Loose insulation round a 400 °C inlet block needs a cover that holds it in place and keeps fingers off. Heights are from the deck, distances from the inlet's axis. The insulation is 50 mm wide and 69 mm high, and runs from 22 mm in front to 36 mm behind. The inlet's 22 mm thread comes up through it, and the underside of its screw cap is at 71.4 mm. Two M3 screws hold the inlet, 14 mm to each side; their heads are 5.5 mm wide, as hot as the block, and end level with the insulation's top. Gas lines and leads leave to the rear, through a gap in the insulation 24 mm wide. The deck offers two pilot holes for 3.5 mm tapping screws, 43 mm to each side and 6 mm behind. A detector stands 51 mm to the left; from 45 mm height upwards, the body's top leaves 37 mm to the right. In use a plastic cover lies over that opening, and only inlet and detector pass through it. We build 800 a year.

Between the insulation's top and the screw cap there are only 2.4 mm. A 1 mm sheet fits: its underside rests on the insulation at 69 mm and holds it down, and 1.4 mm remain to the cap.

Stainless 304 stands the heat without paint. The box is laser cut and folded from one blank, with top, two sides, two feet and a front flap. The corners stay open, so nothing is welded, and so does the rear, for lines and leads.

It is 68 mm wide, which leaves 8 mm of air each side of the insulation and 3 mm to the body's opening. The front wall stands 1 mm off the insulation and stops it from sliding forward. The feet end 50 mm from the axis, 1 mm short of the detector. The right foot and its screw lie under the body's top, so the box goes on, and comes off, only while that top is off. A 24 mm hole in the top passes the 22 mm thread.

With that hole alone, the top would also lie on the two hot screw heads, with no gap, and they would heat it directly. So it has two 8 mm holes, 14 mm to each side of the axis, which run into the 24 mm hole and leave 1.25 mm round each head.

The box alone does not keep fingers off. Its rear is open, 66 mm wide and 69 mm high, and through the insulation's gap a finger reaches the block. The two 8 mm holes also bare the screw heads, 1 mm below the top's face. The top itself burns too: round the 24 mm hole only 2.8 mm of insulation (0.03 W/m K) part it from the inlet's hot flange, and with 12 W/m² K to air at 25 °C it reaches up to 25 + 375 × 0.083 / (0.093 + 0.083), about 200 °C. In use the plastic cover keeps hands away. For work without that cover the block must first cool, and a hot-surface sign warns of it: the laser marks it, 20 mm high, on the box's top, in the 24 mm behind the hole.

The part in CadQuery (millimetres):

```python
"""Inlet box. The origin is on the inlet's axis, 44 mm above the deck; +Y points to the rear."""

import cadquery as cq

PASS = 4
LIP = 18
SHELL_T = 1
BLOCK_HIGH = 40
BLOCK_GAP = 4
FLANGE_HOLES = 28
INLET_BOX_TOP = 26
HOLE_DEPTH = 6

BOX_HALF, DECK_LEVEL = 34, -BLOCK_HIGH - BLOCK_GAP
BOX_SCREWS = [(x, 6) for x in (-BOX_HALF - 9, BOX_HALF + 9)]

# Top, sides and feet, bent from one sheet
half = [
    (BOX_HALF + LIP - 2, DECK_LEVEL + SHELL_T),
    (BOX_HALF, DECK_LEVEL + SHELL_T),
    (BOX_HALF, INLET_BOX_TOP),
]
inner_half = [
    (BOX_HALF + LIP - 2, DECK_LEVEL),
    (BOX_HALF - SHELL_T, DECK_LEVEL),
    (BOX_HALF - SHELL_T, INLET_BOX_TOP - SHELL_T),
]
profile = (
    half
    + [(-x, z) for x, z in half[::-1]]
    + [(-x, z) for x, z in inner_half]
    + inner_half[::-1]
)
cover = cq.Workplane("XZ", origin=(0, -22, 0)).polyline(profile).close().extrude(-58)
cover = (
    cover.edges("|Y").edges("not(<X or >X)").edges("not(<Z or >Z)")
    .fillet(SHELL_T)
)
cover = (
    cover.edges("|Y").edges("not(<X or >X)").edges("<Z or >Z")
    .fillet(2 * SHELL_T)
)

# Front panel, with its top edge bent back to the cover
front = (
    cq.Workplane("YZ")
    .polyline([
        (-21, INLET_BOX_TOP),
        (-24, INLET_BOX_TOP),
        (-24, DECK_LEVEL + 1),
        (-24 + SHELL_T, DECK_LEVEL + 1),
        (-24 + SHELL_T, INLET_BOX_TOP - SHELL_T),
        (-21, INLET_BOX_TOP - SHELL_T),
    ])
    .close()
    .extrude(BOX_HALF - 6, both=True)
)
front = front.edges("|X").edges("not(<Y or >Y or <Z or >Z)").fillet(SHELL_T)
front = front.edges("|X").edges("<Y and >Z").fillet(2 * SHELL_T)

box = cover.union(front)
box = (
    box.copyWorkplane(cq.Workplane("XY", origin=(0, 0, INLET_BOX_TOP)))
    .pushPoints([(0, 0)])
    .hole(24, HOLE_DEPTH)  # behind it, from y = 14 to 34, the laser marks a hot-surface sign
    .pushPoints([(-FLANGE_HOLES / 2, 0), (FLANGE_HOLES / 2, 0)])
    .hole(8, HOLE_DEPTH)  # clear of the inlet's hot screw heads
)
box = (
    box.copyWorkplane(cq.Workplane("XY", origin=(0, 0, DECK_LEVEL + SHELL_T)))
    .pushPoints(BOX_SCREWS)
    .hole(PASS, HOLE_DEPTH)
)

result = box
```
